Inside a clear, dry tube this piece carries a tilting camera unit, a board and a lamp, under 0.5 kg in all. For service the tube and the starboard cap slide off, and everything stays on the port cap.

From the tube's middle and axis:
- bore 106 mm; 95 mm inside the caps, from 95 mm out; cap floors at 116 mm
- port floor: two M3 threads 14 mm aft, 9 mm up and down
- starboard floor: two 5 mm pins in the same places
- two cheeks with their backs 36 mm aft; M3 screws 37 mm to each side, 10 mm up and down
- board 68 mm to starboard, M3 at 38 x 44 mm
- lamp bracket at the starboard end, M3 14 mm ahead, 9 mm up and down; its 5.8 W must reach that cap
- a drying capsule in the middle, M3 18 mm apart

One strip with both ends bent forward does it all: a back plate for cheeks and board, and a foot at each cap. It is 3 mm 5052, which bends without cracking, leads heat and gives M3 threads six turns.

The port foot is screwed down. The starboard foot only slides over the pins with 5.1 mm holes, so that cap comes away without a tool inside. This foot stops 1 mm short of the floor, which leaves room for a thermal pad. It reaches 22 mm ahead of the axis, so a pad of 30 x 36 mm fits. At 3 W/mK the lamp's 5.8 W warm it by 1.8 K.

The back is 58 mm wide for the board but narrows to 36 mm at both ends, because its full width wouldn't enter the caps.

With the tube off, 5 N at the free end bends the 36 x 3 mm neck: 5 x 231 / 54 = 21 MPa.

The part in CadQuery (millimetres):

```python
"""Chassis. Origin in the middle of the tube."""

import cadquery as cq

CLEAR = {2: 2.4, 2.5: 2.9, 3: 3.4, 4: 4.5, 5: 5.5, 6: 6.6}  # ISO 273 medium

SIDES = (1, -1)  # port, starboard
WIDTH = 280
PLATE = 15
SPAN = WIDTH - 2 * PLATE
SHEET, BEND = 3, 3
TUBE_OD = 120
CAP_FLANGE = 13
TUBE_LENGTH = SPAN - 2 * CAP_FLANGE
CAP_FLOOR = 4
FOOT_Y = 14
FOOT_Z = 9
FLOOR_X = TUBE_LENGTH / 2 + CAP_FLOOR
CARRIER_WIDTH = 36
FOOT_END = 4
CHASSIS_Y, CHASSIS_WIDTH, CHASSIS_NECK, CHASSIS_END = 36, 58, 86, -91
HEAT_PAD = 1
FAR_FOOT_END = -22
GUIDE_PIN_HOLE = 5.1
FAR_FOOT_X = FLOOR_X - HEAT_PAD
CHEEK_X = 34
CHEEK_THICK = 6
CHEEK_SCREWS_Z = (10, -10)
CAMERA_BOARD_X = -68
CAMERA_BOARD_HOLES = [(s * 19, t * 22) for s in SIDES for t in SIDES]

CHASSIS_SIDE = [(CHASSIS_NECK + 8, CARRIER_WIDTH / 2), (CHASSIS_NECK, CHASSIS_WIDTH / 2), (CHASSIS_END, CHASSIS_WIDTH / 2), (CHASSIS_END - 3, CARRIER_WIDTH / 2)]
CHEEK_SCREWS = [(s * (CHEEK_X + CHEEK_THICK / 2), z) for s in SIDES for z in CHEEK_SCREWS_Z]
CHASSIS_TAPS = [(CAMERA_BOARD_X + u, v) for u, v in CAMERA_BOARD_HOLES] + [(s * FOOT_Z, 0) for s in SIDES]  # board, desiccant
FOOT_PINS, FOOT_TAPS = ([(y, s * FOOT_Z) for s in SIDES] for y in (FOOT_Y, -FOOT_Y))

half, back = [(FLOOR_X, CARRIER_WIDTH / 2)] + CHASSIS_SIDE + [(-FAR_FOOT_X, CARRIER_WIDTH / 2)], CHASSIS_Y + SHEET
bend_out = BEND + SHEET

# the bent strip, a foot at each end
strip = (
    cq.Workplane("XY", origin=(0, 0, -CHASSIS_WIDTH / 2))
    .moveTo(FLOOR_X, FOOT_END)
    .lineTo(FLOOR_X, back - bend_out)
    .tangentArcPoint((-bend_out, bend_out))
    .lineTo(-FAR_FOOT_X + bend_out, back)
    .tangentArcPoint((-bend_out, -bend_out))
    .lineTo(-FAR_FOOT_X, FAR_FOOT_END)
    .lineTo(-FAR_FOOT_X + SHEET, FAR_FOOT_END)
    .lineTo(-FAR_FOOT_X + SHEET, CHASSIS_Y - BEND)
    .tangentArcPoint((BEND, BEND))
    .lineTo(FLOOR_X - bend_out, CHASSIS_Y)
    .tangentArcPoint((BEND, -BEND))
    .lineTo(FLOOR_X - SHEET, FOOT_END)
    .close()
    .extrude(CHASSIS_WIDTH)
)

# its outline from above
blank = (
    cq.Workplane("XZ", origin=(0, TUBE_OD, 0))
    .polyline(half + [(x, -z) for x, z in half[::-1]])
    .close()
    .extrude(2 * TUBE_OD)
)

top = cq.Workplane("XZ", origin=(0, back, 0))
foot = cq.Workplane("YZ", origin=(FLOOR_X, 0, 0))
far_foot = cq.Workplane("YZ", origin=(-FAR_FOOT_X, 0, 0))

chassis = (
    strip.intersect(blank)
    .copyWorkplane(foot).pushPoints(FOOT_PINS).circle(CLEAR[3] / 2).cutBlind(-SHEET)
    .copyWorkplane(top).pushPoints(CHEEK_SCREWS).circle(CLEAR[3] / 2).cutBlind(SHEET)
    .copyWorkplane(top).pushPoints(CHASSIS_TAPS).circle(3 / 2).cutBlind(SHEET)
    .copyWorkplane(far_foot).pushPoints(FOOT_TAPS).circle(3 / 2).cutBlind(SHEET)
    .copyWorkplane(far_foot).pushPoints(FOOT_PINS).circle(GUIDE_PIN_HOLE / 2).cutBlind(SHEET)
)

result = chassis
```
